Each long wall of a six-wheel rover's body holds three gearmotors inside and three wheel-bearing cups outside, clamped together through the wall by M3 screws on a 26 mm circle, at 45° to the horizontal. Measured from the wall's middle and the floor's upper face, the axles are at 0 and ±195 mm, 20 mm up; each cup has a 20 mm spigot and bears on a 31 mm land, and its wheel puts 100 N on it 50 mm outside the wall. Metal blocks 22 mm long, with M4 threads, stand behind the wall at ±31 and ±96 mm (threads 15.75 and 31.75 mm up), and end blocks from ±217 to ±241 mm have threads at ±228 mm, 15 and 31 mm up; the body is 490 mm long, the wall has 45 mm of height, it meets rain and mud, and 200 are needed a year.

The wheel load is a twist: 100 N x 50 mm = 5 N m at each axle. An end wheel's land stops 6.5 mm from the end block and 72.5 mm from the next one, so the end block takes about 4.6 N m. In a wall 45 mm high and 4 mm thick that is 4600/(45 x 4²/3) = 19 MPa of shear, to be proved on a sample. The middle wheel has a block 4.5 mm from its land on both sides.

I rout the wall from 4 mm phenolic laminate. Holes of 20.2 mm let the spigots through, and the 3.4 mm holes round them take the clamping screws. Twelve 4.5 mm holes meet the blocks. The pattern is the same from either end, so one part serves left and right, turned by half a turn. The outer edge is broken by 0.4 mm.

The model, in CadQuery:

```python
"""Side plate, lying on its inner face: x runs along the wall and y up it. The origin is at the body's middle, 23 mm above the floor's upper face."""

import math
import cadquery as cq

SIDES = (-1, 1)
AXLE_PITCH = 195
AXLES = (-AXLE_PITCH, 0, AXLE_PITCH)
BODY_L = 490
BODY_H = 54
PLATE = 4
PLATE_EDGE = 0.4
INNER_H = BODY_H - 2 * PLATE
AXLE_DROP = 3  # under the body's middle
GASKET_GAP = 1
WALL_H = INNER_H - GASKET_GAP
M3_CLEAR, M4_CLEAR = 3.4, 4.5
SIDE_STATION = 96
CORNER_STATION = 228
AXLE_STATION = 31  # a block on each side of the middle motor ties the wall to floor and deck
SIDE_STATIONS = (-SIDE_STATION, -AXLE_STATION, AXLE_STATION, SIDE_STATION)
SIDE_SCREW_Z = 8
TRAY_T = 1.5  # metal sheet on the floor, under the blocks at SIDE_STATIONS; it raises their threads by half its thickness
SIDE_HOLES = [(end * CORNER_STATION, sz * SIDE_SCREW_Z) for end in SIDES for sz in SIDES] + [(y, TRAY_T / 2 + sz * SIDE_SCREW_Z) for y in SIDE_STATIONS for sz in SIDES]
MOTOR_PCD = 26
MOTOR_HOLES = [(MOTOR_PCD / 2 * math.cos(math.radians(a)), MOTOR_PCD / 2 * math.sin(math.radians(a))) for a in (45, 135, 225, 315)]
SPIGOT_D = 20
SPIGOT_HOLE = SPIGOT_D + 0.2


def shifted(points, by):
    return [(x + by[0], y + by[1]) for x, y in points]


SIDE_DRILLING = {M4_CLEAR: SIDE_HOLES, M3_CLEAR: [p for y in AXLES for p in shifted(MOTOR_HOLES, (y, -AXLE_DROP))], SPIGOT_HOLE: [(y, -AXLE_DROP) for y in AXLES]}
WALL_DROP = GASKET_GAP / 2  # a wall's middle lies this far under the body's

sheet = (
    cq.Workplane("XY", origin=(0, -WALL_DROP, 0))
    .box(BODY_L, WALL_H, PLATE, centered=(True, True, False))
    .faces(">Z")
    .edges()
    .chamfer(PLATE_EDGE)
)
top = cq.Workplane("XY", origin=(0, 0, PLATE))
for d, spots in SIDE_DRILLING.items():
    sheet = sheet.copyWorkplane(top).pushPoints(spots).hole(d)

result = sheet
```
